Spur gearing in each foot of a toy robot slows a small motor in steps of 3:1, and this one idler serves as the first, second and third step, so we need 600,000 a year. It turns freely on a fixed 2 mm steel pin in a greased gearbox, between two boss faces 7.3 mm apart. Counting along the pin from a plane 4.15 mm above the lower face, the driving pinion (12 teeth, module 0.5, 20°, profile shift +0.3) reaches from −0.5 to +3.5 mm, and the 3 mm wide wheel that it drives in turn (36 teeth, shift −0.3) lies somewhere between −3.7 and −0.5 mm, each on a centre distance of 12 mm; the first idler runs at 3,000 rpm, and the last passes on 0.02 N m at most.

One step of 3:1 between a 12-tooth pinion and a 36-tooth wheel fixes the teeth: a 36-tooth wheel to take the drive and a 12-tooth pinion to pass it on, moulded as one piece. Acetal runs well on steel and on itself with a little grease.

Twelve teeth at 20° would be undercut, and a shift of +0.3 just prevents that. The wheel takes −0.3, which keeps the centres at 12 mm. The pinion is 4 mm long, so it covers the next wheel wherever that lies. At 0.02 N m its teeth carry 0.02 / 0.003 = 6.7 N, about 15 MPa over a 3 mm face.

The wheel is 3 mm wide. A ring-shaped recess 1.2 mm deep leaves a 1.8 mm web, close to the thickness of rim and pinion wall, so the piece shrinks evenly and stays round. The bore is 2.15 mm, and 7 mm overall leaves 0.3 mm of end play.

The model, in CadQuery:

```python
"""Cluster gear."""

import math
import cadquery as cq

MODULE, SMALL_TEETH, LARGE_TEETH, SHIFT, BACKLASH = 0.5, 12, 36, 0.3, 0.1
WHEEL_W = 3
PINION_W = 4
GEAR_BORE = 2.15


def turned(profile):
    """A profile of (radius, place along the axis), turned about the x axis."""
    return cq.Workplane("XZ").polyline([(t, r) for r, t in profile]).close().revolve(360, (0, 0), (1, 0))


def polar(r, degrees):
    return (r * math.cos(math.radians(degrees)), r * math.sin(math.radians(degrees)))


def bore(d, start, end, lead=0.3):
    """A through bore with a lead-in at each end."""
    r = d / 2
    return turned(((0, start), (r + lead, start), (r, start + lead), (r, end - lead), (r + lead, end), (0, end)))


def gear_outline(teeth, shift):
    """Teeth of 20 degrees, the first along y; each flank is an arc from the root, which lies inside the base circle, through two points of the involute."""
    pitch, pressure = MODULE * teeth / 2, math.radians(20)
    base, root, tip = pitch * math.cos(pressure), pitch + MODULE * (shift - 1.25), pitch + MODULE * (shift + 1)
    at_pitch = (MODULE * (math.pi / 2 + 2 * shift * math.tan(pressure)) - BACKLASH / 2) / (2 * pitch) + math.tan(pressure) - pressure

    def half(r):
        angle = math.acos(min(base / r, 1))
        return math.degrees(at_pitch - math.tan(angle) + angle)

    radii = (root, (root + tip) / 2 + 0.1, tip)
    outline = cq.Workplane("YZ").moveTo(*polar(root, -half(root)))
    for k in range(teeth):
        mid = 360 * k / teeth
        rising, falling = ([polar(r, mid + s * half(r)) for r in radii] for s in (-1, 1))
        if k > 0:
            outline = outline.lineTo(*rising[0])
        outline = (
            outline.threePointArc(rising[1], rising[2])
            .lineTo(*falling[2])
            .threePointArc(falling[1], falling[0])
        )
    return outline.close()


def make_cluster_gear():
    wheel = gear_outline(LARGE_TEETH, -SHIFT).extrude(WHEEL_W)
    pinion = gear_outline(SMALL_TEETH, SHIFT).extrude(-PINION_W)
    recess = turned(((2.6, WHEEL_W), (2.8, WHEEL_W - 1.2), (6.6, WHEEL_W - 1.2), (6.8, WHEEL_W)))
    return wheel.union(pinion).cut(recess).cut(bore(GEAR_BORE, -PINION_W, WHEEL_W))


result = make_cluster_gear()
```
